The tool cable of a robot is unplugged at the forearm when tools are changed. Design the piece that holds its socket and a conduit clamp, hanging below a flat tray.

Take the rear of two M5 threads in the tray's underside as datum, X forwards, Y outwards. The second thread is at X = 55. At (90, -1) the end of another screw may stand through. The tray ends at X = 130. The forearm's flank lies at about Y = -60, and beyond Y = 0 outwards it is free.

The socket has an M20 × 1.5 stud and should hang about 95 mm below the tray, with its mouth towards the forearm. The clamp needs two M5 threads 70 mm apart and reaches 61 mm from its seat. Allow 100 N by hand on the plug. We make 1,500 robots a year, and halls are wet and dusty.

One bent sheet does it: an L of 5 mm S235, laser cut, tapped and powder coated, 180 mm wide. The short leg lies under the tray and the long one hangs 185 mm down.

The clamp reaches 61 mm inwards and the flank is 60 mm from the threads. The hanging leg therefore stands 30 mm outside them, which leaves about 30 mm of air.

The short leg has two 5.5 mm holes for the tray's threads and a third that clears the end of the other screw. The clamp's threads stand one above the other near the rear edge, and the socket's M20 × 1.5 is near the front, both centred 95 mm down. The cable gets 142 mm between them to bend.

A push of 100 N there bends the leg with 9.5 N m, or 13 MPa in 180 × 5 mm. The 5 mm is there for the threads.

CAD program (CadQuery, mm):

```python
"""Connector plate, drawn upside down: X outwards, Y forwards, Z down from the tray's underside. The tray's rear thread, the brief's datum, is at (180, 430, 0)."""

import cadquery as cq

CLEARANCE = {3: 3.4, 4: 4.5, 5: 5.5, 6: 6.6, 8: 9, 10: 11, 12: 13.5, 16: 17.5}
POWER_SOCKET = (20, 17, 26)
CLAMP_SPAN = 70
CLAMP_SCREWS = [(0, -CLAMP_SPAN / 2), (0, CLAMP_SPAN / 2)]
BRACKET = 5
BEND = 1.5
TRAY_Z = 205
HOSE_Y = (-38, 214)
HOSE_CLAMP_X = 520
PANEL_X, PANEL_Y, PANEL_LOW, PANEL_SCREWS, PANEL_Z = (410, 590), 210, 20, [(430, 180), (485, 180)], 110

PANEL_SEAT, PANEL_SOCKET = ((y, TRAY_Z - PANEL_Z) for y in (PANEL_X[0] + 16, PANEL_X[1] - 22))
OUTSIDE = (BEND + 1) * BRACKET  # outer radius of a bracket's bend

edge, (x0, x1) = PANEL_Y + BRACKET - OUTSIDE, PANEL_X
low, high = PANEL_SCREWS[0][1] - 14, TRAY_Z - PANEL_LOW
holes = [(y, x) for x, y in (*PANEL_SCREWS, (HOSE_CLAMP_X, HOSE_Y[1] - CLAMP_SPAN / 2))]  # the last clears a screw of the hose clamp

panel = (
    cq.Workplane("XZ", origin=(0, x0, 0))
    .moveTo(low, 0)
    .lineTo(edge, 0)
    .tangentArcPoint((PANEL_Y + BRACKET, OUTSIDE), relative=False)
    .lineTo(PANEL_Y + BRACKET, high)
    .lineTo(PANEL_Y, high)
    .lineTo(PANEL_Y, OUTSIDE)
    .tangentArcPoint((edge, BRACKET), relative=False)
    .lineTo(low, BRACKET)
    .close()
    .extrude(x0 - x1)
    .edges("(|Z and <X) or (|X and >Z)")
    .fillet(6)
)

panel = panel.cut(cq.Workplane("XY").pushPoints(holes).circle(CLEARANCE[5] / 2).extrude(BRACKET))

# threads of the hose clamp and the power socket, at their full diameter
flange = cq.Workplane("YZ", origin=(PANEL_Y, 0, 0))
clamp_holes = [(PANEL_SEAT[0] + y, PANEL_SEAT[1] + z) for y, z in CLAMP_SCREWS]
panel = panel.cut(flange.pushPoints(clamp_holes).circle(5 / 2).extrude(BRACKET))
panel = panel.cut(flange.pushPoints([PANEL_SOCKET]).circle(POWER_SOCKET[0] / 2).extrude(BRACKET))

result = panel
```
